The glass bandage round our rotor's magnets ends on an aluminium rim, and its cut edge can lift and fray. I want that edge covered and held.

With z = 0 at the rim's outer end and z running inward: the rim is 52.6 outside, 48 inside and 6 long; then it widens toward the magnets. The bandage is cured hard, 53.2 over the outside, and stops at z = 1. A bearing boss stands 4 mm beyond the rim. The finished rotor is pushed through a 56 bore with at least 0.3 clear all round. It turns at 2,000 rpm close to magnets and winding heads, so the part mustn't carry flux. Two to a rotor, 6,000 a year.

I shrink a thin ring over the bandage's edge. It has to be non-magnetic and strong at a wall of 1 mm, so I turn it from 304 stainless tube.

The outside is 55.2, which leaves 0.4 all round in the 56 bore. The inside is 53.16, so it grips the 53.2 bandage by 0.04. Even if nothing under it gave, that would stretch the ring to 0.04 / 53.2 × 193,000 = 145 MPa, below the steel's yield. Heating it by 100 K opens it by 0.09, enough to slip it on.

It is 6 long. A lip 1 thick turns in to 48 and stops against the rim's end, which sets its place and covers the gap where the bandage stops. The other 5 mm lie over rim and bandage. The inner edge there has a 0.3 chamfer, so it doesn't scrape the glass as it goes on.

CAD program (CadQuery, mm):

```python
"""Bandage ring. Here z = 0 is the lip's outer face, 1 mm outside the rim's end; z runs inward."""

import cadquery as cq

PRESS = 0.04  # on the diameter
CORE_D = 48.6
MAGNET_T = 3
MAGNETS_D = CORE_D + 2 * MAGNET_T
BANDAGE_T = 0.3
RIM_D = 52.6
RIM_BORE = 48
RING_L, RING_LIP = 6, 1

RING_D = MAGNETS_D + 2 * BANDAGE_T
RING_BORE = RIM_D + 2 * BANDAGE_T - PRESS
RING_INSIDE = [(RING_BORE / 2 + 0.3, RING_L), (RING_BORE / 2, RING_L - 0.3), (RING_BORE / 2, RING_LIP), (RIM_BORE / 2, RING_LIP), (RIM_BORE / 2, 0)]

result = (
    cq.Workplane("XZ")
    .polyline([*RING_INSIDE, (RING_D / 2, 0), (RING_D / 2, RING_L)])
    .close()
    .revolve(360, (0, 0, 0), (0, 1, 0))
)
```
